On top of a crawler's arm, a short post carries the fork of a wheel that presses against the pipe's roof. Design the post; three a year, painted with the arm.

Datum: the centre of its foot, on the upper face of a beam of steel box tube, 20 mm wide, with its edges rounded to 3 mm.
- The post leans 19 degrees rearward from square to the beam.
- Its outer end lies 37 mm out along the lean and is square to it. The fork's base, 50 mm across the beam, 40 along it and 4 thick, is welded there.
- A flat 3 mm gusset on each side is welded to both beam and post.
- The wheel's axle is 79 mm beyond the outer end.

Loads at the axle: up to 730 N from the roof, with the arm at its highest and 6 bar in its cylinder, together with 300 N along the pipe when the wheel meets a joint. Wet sewer air.

Both loads act in the plane of the lean, so the section should be deep that way. I saw S235 box tube, 20 × 30 × 2 mm, with the 30 mm side along the beam. The 20 mm width equals the beam's, so each gusset lies flat on both.

The loads add up to 789 N. At 37 + 79 = 116 mm from the foot they make at most 92 N m. With its rounded corners the tube's section modulus is 1,340 mm³, so the stress is 68 MPa before the gussets help, under a third of the steel's yield strength of 235 MPa.

The foot is sawn at 19 degrees to sit on the flat of the beam, and the other end is square for the fork. Under the post's side walls the beam's rounded edges leave a gap that opens to 3 mm; weld fills it, and is ground flush before the gussets go on.

Beam and fork close both ends, so a 4 mm hole through one wall lets the hot air out during welding. Left open, it would let in wet sewer air to rust the tube from inside, where no paint reaches, so I stop it with polyurethane sealant after painting.

CAD program (build123d, mm):

```python
"""Arm stub. The origin is the centre of its foot; Z runs out along the lean, 19 degrees from square to the beam, and Y toward the rear."""

from build123d import *

TUBE_WALL = 2
TUBE_R = 3
VENT_D = 4  # lets the air out of a tube that is welded shut; stopped with polyurethane sealant after painting
ARM_W = 20
STUB_W = 30
STUB_L = 37
STUB_LEAN = 19
Y = Vector(0, 1, 0)
Z = Vector(0, 0, 1)
DOWN = (Align.CENTER, Align.CENTER, Align.MAX)


def at(origin, z=Z, x=None):
    """A place whose Z axis points along z."""
    return Plane(origin, x_dir=x, z_dir=z).location


def drilled(d, depth):
    """A hole that runs down from each current location."""
    Cylinder(d / 2, depth, align=DOWN, mode=Mode.SUBTRACT)


def tube_section(width, height, plane=Plane.XY):
    with BuildSketch(plane) as sketch:
        RectangleRounded(width, height, TUBE_R)
        RectangleRounded(width - 2 * TUBE_WALL, height - 2 * TUBE_WALL, TUBE_R - TUBE_WALL, mode=Mode.SUBTRACT)
    return sketch.sketch


with BuildPart() as stub:
    extrude(tube_section(ARM_W, STUB_W, Plane.XY.offset(STUB_L)), -2 * STUB_L)
    split(bisect_by=Plane.XY.rotated((STUB_LEAN, 0, 0)))
    with Locations(at((0, STUB_W / 2, STUB_L / 2), Y)):
        drilled(VENT_D, TUBE_WALL)

result = stub.part
```
